This plate closes the outer side of a crawler's track frame against mud, and comes off to reach a grease valve. Coordinates are x to the rear and z above ground, in mm.

- Frame plate, 10 thick: front edge x -115, top z 285 as far back as x 740 and higher behind, bottom z 100. M8 threads at x 205, 463, 721 and 979, z 250.
- Grease window to cover: 36 across, at (240, 228).
- Roller axles at x 255, 495, 735 and 975, z 120, each with a 54 washer on the frame's face. They drop out downward.
- Idler bolt (M16, head 24 across flats) at (-62, 200), to stay visible. It moves up to 35 forward as the track stretches and is tightened.
- A welded lashing plate stands through the cover, with corners (15, 175), (65, 115), (165, 125), (205, 175), (200, 228), (65, 228) and radii 6, 6, 10, 10, 20, 6.
- A lashing ring's foot, 84 x 12, is centred at (1120, 243) and rises 40° to the rear.
- Stones and mud; 200 a year.

Nothing here carries load except stones and packed mud, so a flat 3 mm sheet of S235 is enough. It is laser-cut, because nearly all the work is in its outline. One shape serves both sides of the machine.

The sheet stands 2 mm past the frame plate at top and bottom and 3 mm at the front, which covers the edges. Behind x 740 the frame plate rises higher, and the sheet's top edge lies on its face. At the rear it is cut off at a slant to stay clear of the lashing ring.

Four notches, 58 mm wide and open at the bottom, pass round the axle washers with 2 mm to spare. A roller can so be dropped out with the cover in place. The opening for the lashing plate follows its outline 7 mm away, to leave room for the weld round the plate. With a gap of only 1 mm, a fillet with 5 mm legs would reach 4 mm under the sheet and hold it off the frame. The 7 mm clear the weld by 2 mm and leave 10 mm of sheet below. A slot 26 mm high shows the idler bolt, and runs from x -45 out through the front edge. A closed slot 34 mm long would show the bolt only while the track is new: it would begin at x -79, and once the bolt has moved 35 mm forward, its head lies between -111 and -83. The grease window stays covered until the four M8 screws, in 9 mm holes, are out.

The part in CadQuery (millimetres):

```python
"""Track cover, drawn flat: y is the height above ground, and the thickness runs along z."""

import cadquery as cq

CLEAR = {3: 3.4, 4: 4.5, 5: 5.5, 6: 6.6, 8: 9, 10: 11, 12: 13, 16: 17}
LUG_H = 32
CARCASS = 20
TREAD_Z = LUG_H + CARCASS
ROLLER_R = 68
IDLER_R = 148
ROLLERS = [(255 + 240 * k, TREAD_Z + ROLLER_R) for k in range(5)]
IDLER = (-62, TREAD_Z + IDLER_R)
COVER_T = 3
CHEEK_TOP, CHEEK_FOOT = 285, 100
TRACK_COVER = [(-118, CHEEK_TOP + 2, 35), (-118, CHEEK_FOOT - 2, 20), (1135, CHEEK_FOOT - 2, 10), (1135, 150, 60), (1010, CHEEK_TOP + 2, 60)]
COVER_SCREWS = [(205 + 258 * k, 250) for k in range(4)]
LASHING_PLATE = [(15, 175, 6), (65, 115, 6), (165, 125, 10), (205, 175, 10), (200, 228, 20), (65, 228, 6)]


def outline(points):
    """A closed outline through corners, without their radii."""
    return cq.Workplane("XY").polyline([(x, y) for x, y, _ in points]).close()


def round_corners(plate, points, gap=0):
    """Round each upright edge by its corner's last number, plus the gap the outline has grown by."""
    for x, y, radius in points:
        corner = cq.selectors.NearestToPointSelector((x, y, COVER_T / 2))
        plate = plate.edges("|Z").edges(corner).fillet(radius + gap)
    return plate


def shifted(points, by):
    return [(x + by[0], y + by[1]) for x, y in points]


cover = round_corners(outline(TRACK_COVER).extrude(COVER_T), TRACK_COVER)

roller_slots = cq.Workplane("XY").pushPoints(shifted(ROLLERS[:4], (0, -30))).slot2D(118, 58, 90).extrude(COVER_T)
screw_holes = cq.Workplane("XY").pushPoints(COVER_SCREWS).circle(CLEAR[8] / 2).extrude(COVER_T)
# open to the front, as the idler's bolt moves forward
idler_slot = cq.Workplane("XY").pushPoints(shifted([IDLER], (-30, 0))).slot2D(94, 26).extrude(COVER_T)
# clears the weld round the plate
lashing_opening = round_corners(outline(LASHING_PLATE).offset2D(7, "intersection").extrude(COVER_T), LASHING_PLATE, 7)

result = cover.cut(roller_slots).cut(screw_holes).cut(idler_slot).cut(lashing_opening)
```
